Design the piece that carries a robotic mower's 250 mm drive wheel on its gearmotor shaft. The shaft's peak torque is 15 Nm in both directions, and the whole 15 kg machine may rest on one wheel.

Measure along the axle from the wheel's seating face, outward positive. The shaft is 12 mm round up to a shoulder at −19 and ends in a hexagon, 10 mm across flats, from −19 to +3.5, with an M5 thread in its end for a screw and a 15 mm washer. The bearing housing ends at −21 and does not turn. The wheel's web is 4 mm thick, with a 20.2 mm centre hole and three 5.5 mm holes on a 44 mm circle, the first 30° from the x axis. Its M5 bolts go in from outside, and a dealer must be able to remove the wheel while your part stays on the shaft. Behind the seat there is room to 70 mm diameter. Wet grass and fertiliser get in. Yearly need: 20,000.

Torque enters through the hexagon. On the loaded halves of six flats, 22.5 mm long, 15 Nm makes about 27 MPa on average. Cast aluminium takes that for good, where plastic would creep and work loose.

The barrel is 20 mm in diameter and 23 mm long, which leaves at least 3.9 mm outside the hexagon's corners. It stands 4 mm through the wheel's web and centres it, so the bolts need only clamp it and pass the torque. It starts at −19, against the shaft's shoulder and 2 mm clear of the fixed housing.

A 58 mm flange, 4 mm thick, backs the web. Four millimetres is short for an M5 thread in aluminium, so a boss behind each hole brings it to 9 mm, without thickening the whole flange.

I die-cast it in A380 with draft on barrel and flange, and a small flat on the rim for the gate. The hexagon is broached, because a drafted one would rock on the shaft at each reversal. The bolt holes are drilled and tapped in a jig.

The model, in FreeCAD:

```python
"""Wheel hub. z runs outward along the axle, and the wheel's seating face lies at z = 224."""

import math
import FreeCAD as App
import Part
from FreeCAD import Vector


def tan(degrees):
    return math.tan(math.radians(degrees))


def polar(radius, degrees):
    return radius * math.cos(math.radians(degrees)), radius * math.sin(math.radians(degrees))


def circle_of(count, radius, first=0):
    return [polar(radius, first + 360 * k / count) for k in range(count)]


WHEEL_BACK = 205
WHEEL_SEAT = 224
WHEEL_FLOOR = 228
WHEEL_BOLTS = circle_of(3, 22, 30)  # M5
HUB_D, HUB_FLANGE_D, HUB_FLANGE_T, HUB_BOSS_T, HEXAGON = 20, 58, 4, 9, 10


def post(at, d, z0, z1, draft=0):
    """A round boss or hole of diameter d at z0 that narrows toward z1; a negative draft widens it."""
    base, way, length = Vector(at[0], at[1], z0), Vector(0, 0, z1 - z0), abs(z1 - z0)
    if draft:
        return Part.makeCone(d / 2, d / 2 - length * tan(draft), length, base, way)
    return Part.makeCylinder(d / 2, length, base, way)


def hub_casting(low, high, face, way, flange_d, bosses):
    """A die-cast hub: barrel, flange with its face at that height, and a boss behind each screw; way points from the face into the flange."""
    mid = face + way * HUB_FLANGE_T / 2
    barrel = post((0, 0), HUB_D, mid, low, 1)
    casting = barrel.multiFuse([
        post((0, 0), HUB_D, mid, high, 1),
        post((0, 0), flange_d, mid, face, 2),
        post((0, 0), flange_d, mid, face + way * HUB_FLANGE_T, 2),
        *[post(p, 10, face + way * HUB_BOSS_T, mid, -3) for p in bosses],
    ]).removeSplitter()
    gate = Part.makeBox(flange_d / 2 + 0.8, 20, high - low, Vector(flange_d / 2 - 0.8, -10, low))
    return casting.cut(gate)  # flat for the gate


def wheel_hub_casting():
    return hub_casting(WHEEL_BACK, WHEEL_FLOOR, WHEEL_SEAT, -1, HUB_FLANGE_D, WHEEL_BOLTS)


def hexagon(flats, z0, z1):
    corners = [Vector(x, y, z0) for x, y in circle_of(6, flats / math.sqrt(3))]
    return Part.Face(Part.makePolygon(corners + corners[:1])).extrude(Vector(0, 0, z1 - z0))


hub = wheel_hub_casting()
hub = hub.cut(hexagon(HEXAGON, WHEEL_BACK, WHEEL_FLOOR))
for p in WHEEL_BOLTS:
    hub = hub.cut(post(p, 5, WHEEL_SEAT, WHEEL_BACK))  # tapped M5

result = hub.removeSplitter()
Part.show(result)
```
